- Purpose: to stop a tank's back wall from buckling where the lid's stay pushes on it.
- The wall is 1.2 mm steel sheet. Its outer face is flat for 265 mm between the bends at floor and rim.
- Inside the wall, at mid-length, a bracket holds the stay's pin 30 mm below the rim and 41 mm in front of the wall. Its two wings lie on the wall, 52 mm high, and reach 35 mm to each side of the centre line.
- When someone pulls on the open lid, the stay pushes down on the pin with up to 670 N.
- About 80 mm is free behind the tank, but the washer stands against a workshop wall, so a deep part would move it forward.
- Outside the bath, with some alkaline splashes.
- One per washer, 3,000 a year.

The push on the pin bends the wall with 670 N x 41 mm = 27,500 N mm. Even a 500 mm width of the bare 1.2 mm sheet has a section modulus of only 120 mm³, which gives 229 MPa, about the yield of soft sheet.

An upright hat section on the outside takes this moment. It is 1.5 mm DC01, 26 mm wide over its webs and 12 mm deep, with about 380 mm³, so the stress is 72 MPa before the wall's own help is counted. It stands only 12 mm out from the tank's back.

At 260 mm long, the rib covers nearly the whole flat height and hands the load to the stiff folds at floor and rim. Its 15 mm brims lie 13 to 28 mm from the centre line, directly behind the bracket's wings, and are wide enough for spot welds.

It is laser-cut and bent, brims before webs, and powder coated with the tank.

The model, in build123d:

```python
"""Wall rib, modelled lying down: x runs up the tank's wall, z points out from it, and the brims lie on z = 0."""

from build123d import *

STRIP = 1.5
RIB_L, RIB_W, RIB_H = 260, 26, 12  # behind the stay's wall bracket
HAT_BRIM = 15


def folded(t, length, *points):
    """A strip along x, bent about a middle line through points (y, z)."""
    with BuildPart() as strip:
        with BuildSketch(Plane.YZ):
            with BuildLine():
                FilletPolyline(*points, radius=1.5 * t)
            trace(line_width=t)
        extrude(amount=length / 2, both=True)
    return strip.part


t = STRIP
length = RIB_L
width = RIB_W
height = RIB_H

brim, y, low, high = width / 2 + HAT_BRIM, (width - t) / 2, t / 2, height - t / 2

result = folded(t, length, (-brim, low), (-y, low), (-y, high), (y, high), (y, low), (brim, low))
```
